Three identical shafts move a shaker's platform on a 3 mm circle at up to 1,500 rpm. 6,000 a year.

Heights in mm from the underside of the main bearing, up positive.

- Main bearing 608 (8 × 22 × 7) at 0, tight on the shaft.
- Lower bearing 626 (6 × 19 × 6), underside at -22. A spring, 7.4 inside, pushes the two inner rings apart with 77 N, so the lower one must slide.
- Platform bearing 608, underside at 42, axis 1.5 off centre. It lifts off for belt changes and is held by an M4 screw and washer.
- Pulley (one shaft only) and counterweight: 14 mm bores, slid on from above, M4 set screws at 14.5 and 31 on the side of the throw. Their heights must be fixed.
- A circlip above the main bearing closes to 13.2 inside while fitted, up to height 10.
- Platform load per shaft: 62 / 3 = 21 N sideways; up to 105 N along the axis, from a hand (47), weight (6) and rocking (52).

All three throws must be equal, or the shafts fight each other through the platform. Each shaft is therefore turned from C45 in one piece, with a pin 1.5 mm off centre, and its bearing seats are ground.

The main seat is 8.007 mm, a press fit. The lower seat of 5.985 mm and the pin of 7.985 mm slide. The pin is 6.7 mm long in a 7 mm bearing, so the washer clamps the ring and not the pin.

Between the lower seats a 7 mm neck passes through the spring, which pushes on a clip in a 6 mm groove. That groove is the weakest section: (21 N × 42 mm + 105 N × 1.5 mm) × 18.6 / 22.5 = 860 N mm, over 21.2 mm³, is 41 MPa, low for this steel.

A 12 mm shoulder lets the circlip close. Above it the body is 13.95 mm. The pin's 10.5 mm collar stays within that circle, so pulley and weight slide over it. Two flats, 4.4 mm wide, hold the set screws in height.

CAD program (CadQuery, mm):

```python
"""Eccentric shaft. z = 0 is the underside of its 608."""

import cadquery as cq

FOOT_H = 7
SHEET = 1.5
FLOOR_Z = FOOT_H + SHEET
THROW = 1.5  # an orbit of 3
BASE_H = 35.5
BASE_TOP = FLOOR_Z + BASE_H
BIG, SMALL = (8, 22, 7), (6, 19, 6)  # bearings 608 and 626: bore, outside, width
PRESS = 0.007
SLIP = 0.015  # the 626 floats on its journal, and the carrier lifts off the pins for a new belt
SEAT_DEPTH = 10
BEARING_Z, LOW_BEARING_Z = BASE_TOP - SEAT_DEPTH, 12
CARRIER_Z = 73
PIN_BEARING_Z = CARRIER_Z + SEAT_DEPTH - BIG[2]
JOURNAL_Z, PIN_Z = LOW_BEARING_Z - BEARING_Z, PIN_BEARING_Z - BEARING_Z  # along the eccentric shaft
NECK_D, SHOULDER_D, CLIP_GROOVE, PIN_COLLAR, PIN_H, PIN_TAP = 7, 12, (6, 0.75), (10.5, 4), 6.7, 9  # groove for a clip DIN 6799 6
SHOULDER_Z = BIG[2] + 3.5  # the shoulder stands out of the base, so that the lugs of the circlip DIN 472 22 pass it
NECK_Z = JOURNAL_Z + SMALL[2] + 1
HUB_BORE = 14
HUB_FIT = 0.05
FLAT_X = 6
FLAT_W = 4.4
WEIGHT_Z = 59
WEIGHT_T = 12
PULLEY_Z = 52
PULLEY_HUB_H = 7
FLATS_Z = [PULLEY_Z - PULLEY_HUB_H / 2, WEIGHT_Z + WEIGHT_T / 2]  # narrow, so that the set screws also fix the height


def turned(*profile):
    """A solid of revolution about z, from points (radius, z)."""
    return cq.Workplane("XZ").polyline(profile).close().revolve(360, (0, 0), (0, 1))


big, small, pin, body = (BIG[0] + PRESS) / 2, (SMALL[0] - SLIP) / 2, (BIG[0] - SLIP) / 2, (HUB_BORE - HUB_FIT) / 2
shaft = turned((0, JOURNAL_Z - 1), (2.5, JOURNAL_Z - 1), (small, JOURNAL_Z - 0.5), (small, NECK_Z), (NECK_D / 2, NECK_Z),
               (NECK_D / 2, -CLIP_GROOVE[1]), (CLIP_GROOVE[0] / 2, -CLIP_GROOVE[1]), (CLIP_GROOVE[0] / 2, 0), (big, 0), (big, BIG[2]), (SHOULDER_D / 2, BIG[2]),
               (SHOULDER_D / 2, SHOULDER_Z), (body, SHOULDER_Z + 1), (body, PIN_Z - PIN_COLLAR[1]), (0, PIN_Z - PIN_COLLAR[1]))
crank_pin = turned((0, -PIN_COLLAR[1]), (PIN_COLLAR[0] / 2, -PIN_COLLAR[1]), (PIN_COLLAR[0] / 2, 0), (pin, 0), (pin, PIN_H - 0.4), (3.6, PIN_H), (0, PIN_H))
tap = cq.Workplane("XY", origin=(THROW, 0, PIN_Z + PIN_H)).circle(2).extrude(-PIN_TAP)
flats = (
    cq.Workplane("XY")
    .pushPoints([(FLAT_X, 0, z - BEARING_Z) for z in FLATS_Z])
    .box(5, HUB_BORE, FLAT_W, centered=(False, True, True))
)

result = shaft.union(crank_pin.translate((THROW, 0, PIN_Z))).cut(tap).cut(flats)
```
